- Job: part of the side wall of a grapple's head. It passes two oil lines from a bolted port block outside to fittings inside.
- Datum: outer face, on the deck, under the ports. Heights go up, lengths to the rear.
- Port block outside: oil ways of 16 at height 58 and 10 at height 106, each sealed by an O-ring 18 x 3 on this part's face; four M8 screws, 45 above, below, before and behind height 82, reaching 14 in.
- Fittings inside, ISO 9974: M27 x 2 with a 16 stud and a 40 face at 58; M18 x 1.5 with a 12 stud and a 30 face at 106.
- Welded neighbours: deck below; flange above, at 171 over the datum and rising 10° to the rear; walls at 70 to the front and 110 to the rear.
- Loads: 350 bar (lower) and 150 bar; 165 kN up or down when prying.
- 150 a year.

The ports decide the thickness. M27 x 2 needs 20 of thread, 3.5 of run-out and 1.6 for the drill's point, and I want at least 3 of steel left under the O-ring. With a spot face 1 deep, that asks for 29.1, so I take a 30 plate of S355 with 0.5 ground off outside, which gives the O-rings their flat face.

S355 welds readily to its four neighbours. The outline, 180 long and 159 to 191 high, simply fills the gap between them and is cut from plate; the ports and threads are machined afterwards.

Both fittings screw in from inside, so their ports break through the sealing face only with the oil ways of 16 and 10. The M8 threads are blind, 17 deep, and let no dirt in. The tightest place is the floor of the M27 port, with 3.4 of steel at the edge of its oil way; between the lowest M8 and the M27 thread there is 3.5. Prying puts less than 40 MPa on the section through the large port.

CAD program (build123d, mm):

```python
"""Right port pad, lying with its inner face up: x runs to the front, y up from the deck, z inward from the outer face."""

from math import cos, radians, sin, tan
from build123d import *

def polar(r, angle, centre=(0, 0)):
    return centre[0] + r * cos(radians(angle)), centre[1] + r * sin(radians(angle))


DRILL_POINT = 140
PITCH = {8: 1.25, 10: 1.5, 12: 1.75, 16: 2, 20: 2.5}
PORT_L, PORT_S = (27, 2), (18, 1.5)  # ISO 9974 ports for grip and rotation: thread, pitch
STUD, SPOT_D = {PORT_L: 16, PORT_S: 12}, {PORT_L: 40, PORT_S: 30}  # length of a fitting's stud, and the spot face under it
OIL_WAY = 16
MOTOR_WAY = 10
BASE_Z = 1040
BASE_T = 25
DECK_Z = BASE_Z + BASE_T
PAD_T = 29.5
PAD_FROM = -70
PAD_TO = 110
PAD_SPOT = 1
BLOCK_Z = 1147
BLOCK_PORT = 24
BLOCK_SCREW = 45
BLOCK_SCREWS = [polar(BLOCK_SCREW, 90 * k) for k in range(4)]
GRIP_Z, TURN_Z = BLOCK_Z - BLOCK_PORT, BLOCK_Z + BLOCK_PORT
ADAPTER_Z, ADAPTER_TILT, ADAPTER_T, FLANGE_T = 1292, 10, 30, 25


def facing_up(face):
    return face if face.normal_at().Z > 0 else -face


def rounded(*corners):
    """A polygon through corners (x, y), or (x, y, r) where one is rounded."""
    with BuildSketch() as sketch:
        with BuildLine():
            Polyline(*[c[:2] for c in corners], close=True)
        make_face()
        for x, y, r in [c for c in corners if len(c) == 3]:
            fillet(sketch.vertices().sort_by_distance((x, y, 0))[0], r)
    return facing_up(sketch.face())


def drilled(d, depth, point=DRILL_POINT):
    """The half section of a blind hole whose mouth is at the origin, drilled toward -Z."""
    return Plane.XZ * rounded((0, 0), (d / 2, 0), (d / 2, -depth), (0, -depth - d / 2 / tan(radians(point / 2))))


def drilling(at, along, *steps):
    """A stepped hole from a point along a direction. Steps: ("drill", "flat" or "ream", d, depth), ("tap", d, depth, pitch)."""
    return {"at": at, "along": along, "steps": steps}


def tapped(at, along, d, depth, pitch=None, *more):
    pitch = pitch or PITCH[d]
    return drilling(at, along, ("drill", round(d - pitch + 0.001, 1), depth + 3 * pitch), ("tap", d, depth, pitch), *more)


def spot(hole, size):
    """The room over a port's spot face."""
    return drilling(hole["at"], -Vector(hole["along"]), ("flat", SPOT_D[size], 10))


def holes(drillings):
    """The solids that these drillings take away."""
    found = []
    for hole in drillings:
        mouth = Plane(hole["at"], z_dir=-Vector(hole["along"]))
        for kind, d, depth, *_ in hole["steps"]:
            with BuildPart() as cut:
                revolve(drilled(d, depth, DRILL_POINT if kind == "drill" else 180), Axis.Z)
            found.append(mouth * cut.part)
    return found


DOWN, UP = (0, 0, -1), (0, 0, 1)


def short_port(at, size, way, t):
    """A port that is drilled no deeper than its tap needs, with its oil way on through the thickness t."""
    tap = STUD[size] + 2 * size[1]
    return drilling(at, DOWN, ("drill", way, t), ("drill", size[0] - size[1], tap + 1.5 * size[1] + 0.5), ("tap", size[0], tap, size[1]))


def ceiling(y):
    """Height of the head flange's underside above the deck."""
    return ADAPTER_Z - (ADAPTER_T + FLANGE_T) / cos(radians(ADAPTER_TILT)) + y * tan(radians(ADAPTER_TILT)) - DECK_Z


PAD_PORTS = {size: short_port((0, z - DECK_Z, PAD_T - PAD_SPOT), size, way, PAD_T - PAD_SPOT) for z, size, way in ((GRIP_Z, PORT_L, OIL_WAY), (TURN_Z, PORT_S, MOTOR_WAY))}
PAD_TAPS = [tapped((x, BLOCK_Z - DECK_Z + y, 0), UP, 8, 17) for x, y in BLOCK_SCREWS]
side = -1

with BuildPart() as pad:
    extrude(rounded(*[(side * y, z) for y, z in ((PAD_FROM, 0), (PAD_TO, 0), (PAD_TO, ceiling(PAD_TO)), (PAD_FROM, ceiling(PAD_FROM)))]), PAD_T)
    add(holes([*[spot(hole, size) for size, hole in PAD_PORTS.items()], *PAD_PORTS.values(), *PAD_TAPS]), mode=Mode.SUBTRACT)

result = pad.part
```
